Please design the fixed body of a robot joint's strain wave reducer, with its internal gear. Heights start at the motor adapter's face, z = 0, and rise toward the output.

- Adapter: 56 H7 bore, 3.5 mm deep below z = 0; O-ring 66.5 x 2 on the face.
- Robot joint: 72 H7 bore; M5 bolts at twelve places on an 82 mm circle, first at 15°, by turns screwed in and passed through.
- Bearing ring: face at z = 22; 55 mm spigot reaching 6 mm down; twelve M3 screws on a 64 mm circle, first at 15°, 5.6 mm deep; O-ring 55 x 1.
- Hard steel cup: 160 teeth, z = -3 to 6, tips 51.24 mm across and 0.16 mm thick, 0.48 mm at 50.62 mm. It enters round, then is pushed out 0.33 mm at two opposite places. Ratio 80.

Torque 121 Nm. Dry air outside, grease inside. 3,000 a year.

Ratio 80 with 160 teeth on a two-lobed wave needs 162 here. Each gap is shaped to take a cup tooth at the crest of the wave. The tips stand at 51.28 mm, so the round cup slides in with 0.02 mm a side and then meshes up to 0.31 mm deep. The teeth are 9.5 mm wide, including a 0.5 mm chamfer at the adapter's end.

Ductile iron runs well against hard steel and casts easily as a flanged ring. It is sand cast, turned from both sides, drilled, tapped and broached. The ring is then held by its teeth while both pilots, the 55 mm seat and the faces are ground, so they run true to the gear.

The flange is 93 mm across and 10 mm thick. At 121 Nm each of twelve bolts sees about 250 N sideways. Both O-ring grooves squeeze their cord by a quarter. The adapter's groove has a 67 mm inner wall, so the 66.5 mm ring is stretched over it and stays put.

The model, in build123d:

```python
"""Housing."""

from math import acos, cos, degrees, pi, radians, sin, tan
from build123d import *

PITCH = {2.5: 0.45, 3: 0.5, 5: 0.8, 6: 1.0}  # of the metric threads
LEAD = 0.5  # lead-in chamfers
EDGE = 0.3  # broken edges
MOUTH = 0.2  # chamfer at the mouth of a hole
ROOT_R = 0.5  # radius at a turned shoulder
PILOT_PLAY = 0.01  # comes off each ground spigot
CUP_TEETH = 160
RING_TEETH = CUP_TEETH + 2
MODULE, PRESSURE_ANGLE, SHIFT = 0.3, 20, 4.6
TOOTH_EXTRA = 0.1
WAVE = 0.33  # the cup's rim is pushed out so far at two opposite places, and falls in as far midway between them
CUP_TIP_D = 51.24
TIP_PLAY = 0.04  # the round cup slides into the housing's teeth; where it is pushed out they then mesh 0.31 deep, clear of the fillet at the root of the cup's teeth
RING_TIP_D = CUP_TIP_D + TIP_PLAY
RING_TOOTH_R = 0.08  # at the tips of the housing's teeth and in the floor of their gaps
FLANGE_D, FLANGE_T = 93, 10
FLANGE_CIRCLE, FLANGE_HOLES = 82, 6  # six plain holes and six tapped ones, in turn
FLANGE_HOLE_D, FLANGE_THREAD = 5.5, 5
FIRST_HOLE = 15  # degrees to a tapped flange hole, which is in line with a ring screw
PILOT_D, PILOT_H = 72, 5.5  # h7, for the bore of the robot's joint
BODY_D, HOUSING_H = 70, 22
SPIGOT_D, SPIGOT_H = 56, 3  # h7, for the motor adapter; ground true to the teeth
CAVITY_D = 55  # H6, centres the outer ring; ground true to the teeth
RING_TEETH_W, TEETH_BORE = 9.5, RING_TIP_D - 0.1  # the bore before the teeth are cut
JOINT_GROOVE_W = 1.35
JOINT_GROOVE_H = 0.75
MOTOR_GROOVE_D, MOTOR_GROOVE_W, MOTOR_GROOVE_H = 67, 2.7, 1.5  # the ring is stretched over its inner wall
SCREW_CIRCLE, RING_SCREWS, RING_THREAD = 64, 12, 3
RING_THREAD_L = 7
RING_DRILL_L = 9


def polar(r, angle):
    return r * cos(radians(angle)), r * sin(radians(angle))


def angles(count, first=0):
    return [first + 360 * k / count for k in range(count)]


def spots(circle, count, first=0):
    """The centres of a hole circle."""
    return [polar(circle / 2, a) for a in angles(count, first)]


FLANGE_TAPPED = spots(FLANGE_CIRCLE, FLANGE_HOLES, FIRST_HOLE)
FLANGE_PLAIN = spots(FLANGE_CIRCLE, FLANGE_HOLES, FIRST_HOLE + 180 / FLANGE_HOLES)
RING_SCREW_SPOTS = spots(SCREW_CIRCLE, RING_SCREWS, FIRST_HOLE)


def half_section(corners):
    """A sketch to revolve about z, from corners (diameter, z). A third number chamfers the corner, or rounds it if negative."""
    with BuildSketch() as section:
        Polygon(*[(c[0] / 2, c[1]) for c in corners], align=None)
        for d, z, size in (c for c in corners if len(c) == 3):
            corner = section.vertices().sort_by_distance((d / 2, z, 0))[0]
            if size > 0:
                chamfer(corner, size)
            else:
                fillet(corner, -size)
    return Plane.XZ * section.sketch


def from_below(places, z):
    """Places for holes that go up from a face at height z."""
    return [Pos(x, y, z) * Rot(X=180) for x, y in places]


def tap_drill(thread):
    return thread - PITCH[thread]


def tooth_thickness(d, shift):
    """Of a cup tooth, on that diameter."""
    hob = radians(PRESSURE_ANGLE)
    here = acos(MODULE * CUP_TEETH * cos(hob) / d)
    return d * ((pi / 2 + 2 * shift * tan(hob) + TOOTH_EXTRA / MODULE) / CUP_TEETH + tan(hob) - hob - tan(here) + here)


def ring_gaps():
    """The corners of the housing's teeth, before they are rounded: each gap fits a cup tooth on the crest of the wave."""
    crest_d = CUP_TIP_D + 2 * WAVE
    wide, narrow = [tooth_thickness(d - 2 * WAVE, SHIFT) for d in (RING_TIP_D, crest_d)]
    apex_d = RING_TIP_D + (crest_d - RING_TIP_D) * wide / (wide - narrow)
    half = degrees(wide / RING_TIP_D)
    return [polar(d / 2, a + aside) for a in angles(RING_TEETH) for d, aside in ((RING_TIP_D, -half), (apex_d, 0), (RING_TIP_D, half))]


teeth_top = RING_TEETH_W - SPIGOT_H
pilot_top = FLANGE_T + PILOT_H
groove_d, groove_z = CAVITY_D + 2 * JOINT_GROOVE_W, HOUSING_H - JOINT_GROOVE_H
with BuildPart() as housing:
    revolve(half_section([
        (TEETH_BORE, -SPIGOT_H, LEAD), (SPIGOT_D - PILOT_PLAY, -SPIGOT_H, LEAD), (SPIGOT_D - PILOT_PLAY, 0, -ROOT_R),
        (FLANGE_D, 0, EDGE), (FLANGE_D, FLANGE_T, EDGE), (PILOT_D - PILOT_PLAY, FLANGE_T, -ROOT_R),
        (PILOT_D - PILOT_PLAY, pilot_top), (BODY_D, pilot_top + (PILOT_D - BODY_D) / 2), (BODY_D, HOUSING_H, MOUTH),
        (groove_d, HOUSING_H), (groove_d, groove_z, -MOUTH), (CAVITY_D, groove_z, EDGE),
        (CAVITY_D, teeth_top + (CAVITY_D - TEETH_BORE) / 2), (TEETH_BORE, teeth_top)]), Axis.Z)
    with BuildSketch():  # groove for the motor side's O-ring
        Circle(MOTOR_GROOVE_D / 2 + MOTOR_GROOVE_W)
        Circle(MOTOR_GROOVE_D / 2, mode=Mode.SUBTRACT)
    extrude(amount=MOTOR_GROOVE_H, mode=Mode.SUBTRACT)
    for places, d in ((FLANGE_PLAIN, FLANGE_HOLE_D), (FLANGE_TAPPED, FLANGE_THREAD)):
        with Locations(*[(x, y, FLANGE_T) for x, y in places], *from_below(places, 0)):
            CounterSinkHole(d / 2, d / 2 + EDGE, FLANGE_T / 2, 90)
    with Locations((0, 0, HOUSING_H)), Locations(*RING_SCREW_SPOTS):
        CounterSinkHole(RING_THREAD / 2, RING_THREAD / 2 + MOUTH, RING_THREAD_L, 90)
        Hole(tap_drill(RING_THREAD) / 2, RING_DRILL_L)
    with BuildSketch(Plane.XY.offset(-SPIGOT_H)):  # internal teeth
        with BuildLine():
            FilletPolyline(*ring_gaps(), radius=RING_TOOTH_R, close=True)
        make_face()
    extrude(amount=HOUSING_H, mode=Mode.SUBTRACT)

result = housing.part
```
